- This pin is the pivot between a linear actuator's base and the aluminium head of a leg's shin.
- Distances are from the leg's middle plane, along the pin.
- The actuator's bronze bush has a 10 mm bore, is 14 mm long and is centred at 36 mm.
- The head's two cheeks have 10 mm bores and leave a slot from 28.8 to 43.2 mm. The inner cheek ends at 18.5 mm.
- The pin goes in from outside. A strut then closes the way at 59.5 mm.
- An M4 set screw in the head presses on the pin at 23.5 mm.
- Load: 3,900 N at most, while the actuator swings slowly through about 100 degrees.
- It must come out again for service, though only its outer end can be reached. Rain gets in.
- 400 a year.

A plain pin is enough, since the strut stops it outward and the set screw holds it. It is 40.5 mm long, from flush with the inner cheek to 0.5 mm short of the strut.

At 3,900 N the double shear is 3,900 / (2 × 78) = 25 MPa, and the pressure on the bush is 3,900 / (10 × 14) = 28 MPa. Bending is the greater stress: with the forces at the middles of the bush and the cheeks, the moment is 3,900 × 12.35 × 15.1 / 27.45 = 26,500 N mm, and on a section modulus of 97 mm³ that makes 273 MPa. Hardened 420 yields only above 1,000 MPa. Strength is ample, so wear and rust decide the material: stainless 420, turned, hardened and ground. The diameter is 9.96 mm, which leaves running play in the bush.

The outer end has an M5 thread, 12 mm deep, for a puller. Without it there would be nothing to grip once the strut is out. Both ends are chamfered 0.5 mm to find the bores.

The part in build123d (millimetres):

```python
"""Shin pin. The thread in its end takes a puller.

z = 0 at the pin's middle, 38.75 from the leg's middle plane; +Z points outward.
"""

import math
from build123d import *

PIN_D, PIN_PLAY, PIN_FILLET = 10, 0.04, 0.5
STRUT_D = 19
STRUT_Y = 69
SHIN_PIN_END = 18.5
PITCH = {3: 0.5, 4: 0.7, 5: 0.8, 6: 1, 8: 1.25, 10: 1.5, 12: 1.75}
Z = Vector(0, 0, 1)


def outline(corners):
    """A flat face through corners (x, y) or (x, y, radius)."""
    points, ends = [Vector(c[0], c[1]) for c in corners], []
    for k, corner in enumerate(corners):
        p, r = points[k], corner[2] if len(corner) > 2 else 0
        a, b = (points[k - 1] - p).normalized(), (points[(k + 1) % len(points)] - p).normalized()
        half = math.acos(max(-1, min(1, a.dot(b)))) / 2
        t = r / math.tan(half)
        ends.append((p + a * t, p + (a + b).normalized() * (r / math.sin(half) - r) if r else None, p + b * t))
    edges = []
    for k, (start, middle, end) in enumerate(ends):
        if middle is not None:
            edges.append(Edge.make_three_point_arc(start, middle, end))
        if (ends[(k + 1) % len(ends)][0] - end).length > 1e-6:
            edges.append(Edge.make_line(end, ends[(k + 1) % len(ends)][0]))
    face = Face(Wire(edges))
    return face if face.normal_at().Z > 0 else -face


def spin(corners, mode=Mode.ADD):
    """Revolves a half section (radius, z) about Z."""
    revolve(Plane.XZ * outline(corners), Axis.Z, mode=mode)


def bore(at, along, d, depth, mode=Mode.SUBTRACT):
    add(Solid.make_cylinder(d / 2, depth, Plane(Vector(at), z_dir=along)), mode=mode)


def tapped(at, along, d, depth):
    """A blind thread, and the tap drill's run beyond it."""
    bore(at, along, d, depth)
    bore(at, along, d - PITCH[d], depth + 2.5 * PITCH[d])


def pin_profile(length, d=PIN_D - PIN_PLAY):
    return [(d / 2 - 0.5, -length / 2), (d / 2, 0.5 - length / 2), (d / 2, length / 2 - 0.5), (d / 2 - 0.5, length / 2)]


SHIN_PIN_L = STRUT_Y - STRUT_D / 2 - 0.5 - SHIN_PIN_END
COLLAR_D = 14
PIN_THREAD = 12
length = SHIN_PIN_L
ends = (1,)
collar = 0

with BuildPart() as part:
    spin([(0, -length / 2), *pin_profile(length), (0, length / 2)])
    if collar:
        r = (PIN_D - PIN_PLAY) / 2
        spin([(r - 1, -collar), (r, -collar), (r, -collar / 2, PIN_FILLET), (COLLAR_D / 2, -collar / 2), (COLLAR_D / 2, collar / 2), (r, collar / 2, PIN_FILLET), (r, collar), (r - 1, collar)])
    for end in ends:
        tapped((0, 0, end * length / 2), -end * Z, 5, PIN_THREAD)

result = part.part
```
